- Seals a motor's power cable where it passes through the wall of a plastic cap, and keeps the wall's edge off the cable.
- Datum: the hole's axis and the wall's inner face.
- Wall: 1.8 mm thick, with a plain 8 mm hole.
- Cable: round, 6.5 mm, smooth jacket.
- A crimped ring on the cable, 8.5 mm across flats, is held with its face 1.5 mm inside the wall.
- Room inside the cap: 5.2 mm from the axis to the roof, and as much to the open side.
- It is pushed in by hand from inside the cap, before the cable is fixed.
- Water jets from any side (IP65), oil mist, about 100 °C.
- Quantity: 50,000 a year.

The gap between cable and hole is (8 - 6.5)/2 = 0.75 mm. The bush's neck is 8.2 mm outside and 6.3 mm inside, a wall of 0.95 mm, so it is squeezed by about a fifth all round. That seals both surfaces without a clamp.

NBR stands the oil and is soft enough to push through the hole. It is pressed in a mould whose two slides form the groove.

The groove is 1.8 mm wide, like the cap's wall. The inner flange, 10 mm across, stays within the 5.2 mm of room and is 1.5 mm thick, which fills the space up to the crimped ring. A pull on the cable therefore presses the flange against the wall. The outer lip is also 10 mm across but only 1.2 mm thick, with its edge rounded 0.9 mm, so that it folds through the 8 mm hole and springs open outside.

The part in CadQuery (millimetres):

```python
"""Cable bush. A grommet, with a flange inside the cap's wall and a rounded lip outside."""

import cadquery as cq

CAP_EXIT_D = 8
CAP_WALL = 1.8
BUSH_FLANGE_D, BUSH_LIP_T = 10, 1.2
BUSH_GRIP = 0.2
BUSH_FLANGE_T = 1.5
POWER_D = 6.5


def half_section(*corners):
    """A closed outline of (diameter, z) corners, to be revolved about Z."""
    return cq.Workplane("XZ").polyline([(d / 2, z) for d, z in corners]).close()


bore, outside, end = POWER_D - BUSH_GRIP, CAP_EXIT_D + BUSH_GRIP, CAP_WALL + BUSH_LIP_T
bush = (
    half_section((bore, -BUSH_FLANGE_T), (BUSH_FLANGE_D, -BUSH_FLANGE_T), (BUSH_FLANGE_D, 0), (outside, 0), (outside, CAP_WALL),
                 (BUSH_FLANGE_D, CAP_WALL), (BUSH_FLANGE_D, end), (bore, end))
    .revolve(360, (0, 0), (0, 1))
    .faces(">Z").edges(cq.selectors.RadiusNthSelector(-1)).fillet(0.75 * BUSH_LIP_T)
)

result = bush
```
